This part closes the drive end of a servo motor, carries its front bearing and bolts the motor to a pump bracket. Datum: the flange face, on the shaft axis; depths run into the motor.

- Bracket: 180 h7 spigot, 5 high; four 14.5 holes on a 215 circle at 45°.
- Housing: aluminium, starts at 18, about 196 square with its corners recessed to a 92.5 radius behind the bracket's holes, bore 176 JS7 and 8 deep, M8 threads at ±85.7 across, ±47.5 up.
- Bearing 45 x 100 x 25: from 16 to 41. A 56 mm circlip turns just ahead of it.
- A ring clamps the bearing from behind, with M6 threads on a 57.5 radius at 45°. It can only be tightened from the front, by cap screws on 1 mm copper sealing rings.
- Shaft seal 45 x 62 x 8. A coupling hub turns against the shaft shoulder at 0.
- Winding: starts at 53.

Loads are 2,700 N radial at the bearing and 160 N m from the housing. IP54, oil mist, up to about 95 °C. 10,000 a year.

The bearing seat must stay tight when hot. Aluminium would outgrow a 100 mm steel ring by about 0.08 mm over 75 K, so I use grey iron and need no liner. It is sand-cast with 2.5 mm of stock, then turned on both sides.

The flange is a 200 mm square, 18 thick, which puts the housing joint where it belongs. A 12 mm web joins it to a 130 mm hub. The hub ends 0.15 short of the bearing's rear face, so the ring clamps the bearing and not the hub. Behind the seal, an 88 mm recess clears the circlip.

The rear pilot is 175.98 across and 7 long, a transition fit that centres the rotor at assembly, with an O-ring groove for IP54. At 95 °C the aluminium housing's bore outgrows the iron pilot by about 0.17 mm. The four M8 screws then hold the centre by friction: at 16 kN each and a coefficient of 0.15 that is 9.6 kN, against at most 4.3 kN: 2.7 kN from the bearing and 1.6 kN from the 160 N m at the screws' 98 mm radius. Should they slip, the rotor moves about 0.1 mm in its 0.8 mm air gap. M8 heads sink into 9 mm counterbores below the flange face. Seal boss and M6 heads stay 2 mm behind it, so the coupling touches only the shaft. Handled edges are broken by 0.3 to 0.5.

CAD program (FreeCAD, mm):

```python
"""Front shield. The flange face is on z = 0 and +z points out to the coupling, so depths into the motor are negative; y is up."""

import math
import FreeCAD as App
import Part
from FreeCAD import Vector

LEAD_IN = 0.5
EDGE_BREAK, SMALL_BREAK = 0.5, 0.3  # on cut edges that a hand meets; the smaller where a wall lies close
CLEAR = {3: 3.4, 4: 4.5, 5: 5.5, 6: 6.6, 8: 9, 10: 11}  # ISO 273 medium
NIP = 0.15  # a clamped ring stands this proud of its seat
FLANGE, FLANGE_T, FLANGE_CORNER = 200, 18, 15
SPIGOT_D, SPIGOT_H = 180, 5  # h7
MOUNT_PCD, MOUNT_HOLE = 215, 14.5
DISH_D, DISH_DEPTH, NOSE_D = 166, 4, 78  # hollow inside the spigot and the seal's boss
NOSE_BACK = 2  # boss, seal and screw heads lie behind the shaft's shoulder, clear of the coupling
FRONT_WEB, FRONT_HUB_D, FRONT_POCKET_D, FRONT_POCKET_AT = 14, 130, 162, 16
SEAL_D = 62
SEAL_SEAT = 10.5
SEAL_LIP_D = 52
SEAL_LIP_END = 12.5
PILOT_D, PILOT_L, PILOT_PLAY = 176, 7, 0.02  # in the housing's bore, a transition fit at its mean play
O_RING_D = 173
O_GROOVE_W = 2.65
O_GROOVE_AT = 2
TIE_R = 98
TIE_ANGLE = 29
TIE_SINK_D = 14
TIE_SINK = 9
SAND_STOCK, SAND_DRAFT = 2.5, 1
FRONT_BEARING, FRONT_BEARING_X = (45, 100, 25), -16  # 6309
RETAINER_BORE = 88
RETAINER_R = 57.5
RETAINER_SINK_D = 11
RETAINER_SINK = 9
COLLAR_X = FRONT_BEARING_X - FRONT_BEARING[2]


def polar(r, degrees):
    return r * math.cos(math.radians(degrees)), r * math.sin(math.radians(degrees))


def circle_of(r, count, first=45):
    return [polar(r, first + 360 / count * k) for k in range(count)]


def corners(x, y):
    return [(x, y), (-x, y), (-x, -y), (x, -y)]


TIES = corners(*polar(TIE_R, TIE_ANGLE))
MOUNTS = circle_of(MOUNT_PCD / 2, 4)
RETAINER_SCREWS = circle_of(RETAINER_R, 4)


def section(*points):
    """Half of a round piece, as radius and z; a third number rounds that corner."""
    at = [Vector(p[0], 0, p[1]) for p in points]
    bends = []  # each corner's start, middle and end
    for i, p in enumerate(points):
        if len(p) > 2:
            back = (at[i - 1] - at[i]).normalize()
            ahead = (at[(i + 1) % len(at)] - at[i]).normalize()
            half = back.getAngle(ahead) / 2
            inward = (back + ahead).normalize()
            leg = p[2] / math.tan(half)
            bends.append((at[i] + back * leg, at[i] + inward * (p[2] / math.sin(half) - p[2]), at[i] + ahead * leg))
        else:
            bends.append((at[i], None, at[i]))
    edges = []
    for i, (start, middle, end) in enumerate(bends):
        edges.append(Part.LineSegment(bends[i - 1][2], start).toShape())
        if middle is not None:
            edges.append(Part.Arc(start, middle, end).toShape())
    return Part.Face(Part.Wire(edges))


def revolved(*points):
    return section(*points).revolve(Vector(0, 0, 0), Vector(0, 0, 1), 360)


def flange_outline(z, inset=0):
    """The square with its corners cut off, drawn in by inset on every side."""
    a = FLANGE / 2 - inset
    b = FLANGE / 2 - FLANGE_CORNER - inset * math.tan(math.radians(22.5))
    points = [(a, -b), (a, b), (b, a), (-b, a), (-a, b), (-a, -b), (-b, -a), (b, -a), (a, -b)]
    return Part.makePolygon([Vector(x, y, z) for x, y in points])


def drafted_flange(z):
    """From the parting to that level."""
    inset = abs(z + DISH_DEPTH) * math.tan(math.radians(SAND_DRAFT))
    return Part.makeLoft([flange_outline(-DISH_DEPTH), flange_outline(z, inset)], True, True)


def edges_at(part, z, r_min, r_max):
    """The edges on that level whose ends lie between those distances from the axis."""
    return [e for e in part.Edges
            if all(abs(v.Z - z) < 0.01 and r_min < math.hypot(v.X, v.Y) < r_max for v in e.Vertexes)]


def front_shield_casting():
    s, hub_end, floor = SAND_STOCK, COLLAR_X - SAND_STOCK, -FRONT_POCKET_AT
    draft = math.tan(math.radians(3))
    front, back = s, -FLANGE_T - s
    r = SPIGOT_D / 2 + s
    spigot = revolved((0, front - 1), (r + 4, front - 1), (r + 4, front), (r, front, 2),
                      (r - SPIGOT_H * draft, front + SPIGOT_H), (0, front + SPIGOT_H))
    r = PILOT_D / 2 + s
    rear = revolved((0, back + 1), (r + 4, back + 1), (r + 4, back), (r, back, 2),
                    (r - PILOT_L * draft, back - PILOT_L), (0, back - PILOT_L))
    casting = drafted_flange(front).multiFuse([drafted_flange(back), spigot, rear])
    # the dish round the seal's boss, and the pocket round the hub
    casting = casting.cut(revolved(
        (0, s - NOSE_BACK), (NOSE_D / 2 - 1, s - NOSE_BACK), (NOSE_D / 2 + 1, -DISH_DEPTH, 3), (DISH_D / 2 - 1, -DISH_DEPTH, 3),
        (DISH_D / 2, SPIGOT_H + s), (0, SPIGOT_H + s)))
    casting = casting.cut(revolved((0, floor), (FRONT_POCKET_D / 2, floor, 3), (FRONT_POCKET_D / 2 + 2, hub_end), (0, hub_end)))
    casting = casting.fuse(revolved(
        (0, floor + 1), (FRONT_HUB_D / 2 + 6, floor + 1), (FRONT_HUB_D / 2 + 6, floor),
        (FRONT_HUB_D / 2 + 1.5, floor, 3), (FRONT_HUB_D / 2, hub_end), (0, hub_end)))
    # the bearing's room is cast, the shaft's hole drilled
    casting = casting.cut(revolved(
        (0, -FRONT_WEB), (RETAINER_BORE / 2 - s, -FRONT_WEB, 3), (RETAINER_BORE / 2 - 1, hub_end), (0, hub_end)))
    return casting.removeSplitter()


def pilot(face, way):
    """A shield's pilot with its O-ring groove, from the shoulder at z = face to the tip."""
    r = (PILOT_D - PILOT_PLAY) / 2
    steps = [(r, 0), (r, O_GROOVE_AT), (O_RING_D / 2, O_GROOVE_AT), (O_RING_D / 2, O_GROOVE_AT + O_GROOVE_W),
             (r, O_GROOVE_AT + O_GROOVE_W), (r, PILOT_L - LEAD_IN), (r - LEAD_IN, PILOT_L)]
    return [(radius, face + way * z) for radius, z in steps]


far, c, seat, hub = FLANGE, LEAD_IN, FRONT_BEARING[1] / 2, COLLAR_X + NIP
shield = front_shield_casting().common(revolved(  # all turned faces
    (SEAL_LIP_D / 2, -SEAL_SEAT), (SEAL_D / 2, -SEAL_SEAT), (SEAL_D / 2, -NOSE_BACK - 2 * c), (SEAL_D / 2 + c, -NOSE_BACK), (NOSE_D / 2 + 5, -NOSE_BACK),
    (NOSE_D / 2 + 5, SPIGOT_H), (SPIGOT_D / 2 - c, SPIGOT_H), (SPIGOT_D / 2, SPIGOT_H - c), (SPIGOT_D / 2, 0), (far, 0), (far, -FLANGE_T),
    *pilot(-FLANGE_T, -1), (FRONT_HUB_D / 2 + 8, -FLANGE_T - PILOT_L), (FRONT_HUB_D / 2 + 8, hub), (seat + c, hub), (seat, hub + c),
    (seat, FRONT_BEARING_X), (RETAINER_BORE / 2, FRONT_BEARING_X), (RETAINER_BORE / 2, -SEAL_LIP_END), (SEAL_LIP_D / 2, -SEAL_LIP_END)))
shield = shield.cut([Part.makeCylinder(MOUNT_HOLE / 2, FLANGE_T + 2, Vector(x, y, -FLANGE_T - 1)) for x, y in MOUNTS])
shield = shield.removeSplitter()

# the flange's outline and the mounting holes on both faces, and the dish's mouth
rims = (edges_at(shield, 0, SPIGOT_D / 2 + 1, far) + edges_at(shield, -FLANGE_T, SPIGOT_D / 2 + 1, far)
        + edges_at(shield, SPIGOT_H, NOSE_D / 2, DISH_D / 2 + 1))
shield = shield.makeChamfer(EDGE_BREAK, rims)

for places, d, sink_d, sink in ((TIES, 8, TIE_SINK_D, TIE_SINK), (RETAINER_SCREWS, 6, RETAINER_SINK_D, RETAINER_SINK)):
    for x, y in places:
        hole = Part.makeCylinder(CLEAR[d] / 2, 1 - COLLAR_X, Vector(x, y, COLLAR_X - 1))
        counterbore = Part.makeCylinder(sink_d / 2, sink + 1, Vector(x, y, -sink))
        shield = shield.cut(hole.fuse(counterbore))

sinks = [e for e in edges_at(shield, 0, SPIGOT_D / 2 + 0.5, far)
         if isinstance(e.Curve, Part.Circle) and abs(e.Curve.Radius - TIE_SINK_D / 2) < 0.01]
shield = shield.makeChamfer(SMALL_BREAK, sinks)  # the shield screws' counterbores

result = shield
Part.show(result)
```
